Inside a cabinet door, this part lies between the door sheet and the case of its finger latch. It backs the sliding bolt, closes the door's finger opening and keeps the key cylinder from turning.
- Datum: the latch's middle, on the door's inner face; x away from the door's free edge, y up.
- Two posts of 8 mm pass through at y = ±45.5, and clamp door, plate and case together.
- The finger opening in the door is 24 x 18 mm, centred at y = -29.3. A pull on the bolt stands out through it, 11 mm wide and 5.5 mm thick. It fills x = 0 to 5.5 at rest, and moves 5.5 mm toward +x.
- The key cylinder, at y = 21.5, is 16 mm across, with flats 14 mm apart that face ±x. Its 19 mm flange sits in a 19.5 mm hole in the door.
- A finger pulls the bolt against the plate with up to 30 N.
- The door frame's leg is at x = -17 when the door is shut.
- 4,000 a year.

Three jobs meet in one plane, so a flat plate can do them all. It is 1.2 mm DC01 steel, pierced and cut off in a die, then powder coated. Steel gives the zinc bolt a firm face to slide on.

The plate is 35 x 128 mm. I set it 5 mm off the latch's middle, away from the frame. Its near edge is then at x = -12.5: it still covers the finger opening by 0.5 mm there, and clears the frame's leg by 4.5 mm.

In the finger opening, only the pull needs a way through. Its thickness and travel make 11 mm, so the slot is 11.4 mm square, with 0.2 mm on every side. The rest of the finger opening is closed.

The cylinder's hole is 16.3 mm across, with flats 14.3 mm apart. The flats stop the cylinder from turning with the key, and the rim round the hole backs its 19 mm flange. Holes of 8.6 mm let the two posts through.

The part in build123d (millimetres):

```python
"""Latch plate."""

from math import radians, tan
from build123d import *

LATCH_SCREW_Y = 45.5
LOCK_Y = 21.5
LATCH_PLATE, LATCH_PLATE_R, LATCH_PLATE_DX = (35, 128, 1.2), 1, 5
CASE_W = 25.6
CASE_D = 14
CASE_WALL = 1.5
CASE_DRAFT = 1.8
CASE_RIM, CASE_FLOOR = -LATCH_PLATE[2], CASE_WALL - CASE_D
SLIDE_DECK = CASE_FLOOR + CASE_WALL  # where the slide is widest
CASE_ROOM = CASE_W / 2 - CASE_WALL - (CASE_RIM - SLIDE_DECK) * tan(radians(CASE_DRAFT))
BOLT_Y, BOLT_W = -29.3, 11
LATCH_TRAVEL = 5.5
SLIDE_R = 0.8
SLIDE_GAP = 0.4
PULL_T = 5.5
PULL_SLOT, PULL_SLOT_X = (PULL_T + LATCH_TRAVEL + SLIDE_GAP, BOLT_W + SLIDE_GAP, SLIDE_R), CASE_ROOM - (PULL_T + LATCH_TRAVEL) / 2
POST_D = 8
SHELL_D = 16
SHELL_FLATS = 14
SHELL_PLAY = 0.3
POST_PLAY = 0.6
POST_HOLE = POST_D + POST_PLAY
SHELL_HOLE, SHELL_HOLE_FLATS = SHELL_D + SHELL_PLAY, SHELL_FLATS + SHELL_PLAY

with BuildPart() as plate:
    with BuildSketch():
        with Locations((LATCH_PLATE_DX, 0)):
            RectangleRounded(*LATCH_PLATE[:2], LATCH_PLATE_R)
        with Locations((PULL_SLOT_X, BOLT_Y)):
            RectangleRounded(*PULL_SLOT, mode=Mode.SUBTRACT)
        with GridLocations(0, 2 * LATCH_SCREW_Y, 1, 2):
            Circle(POST_HOLE / 2, mode=Mode.SUBTRACT)
    extrude(amount=-LATCH_PLATE[2])
    # Double-D hole that keeps the cylinder from turning
    with BuildSketch(), Locations((0, LOCK_Y)):
        Circle(SHELL_HOLE / 2)
        Rectangle(SHELL_HOLE_FLATS, 2 * SHELL_D, mode=Mode.INTERSECT)
    extrude(amount=-LATCH_PLATE[2], mode=Mode.SUBTRACT)

result = plate.part
```
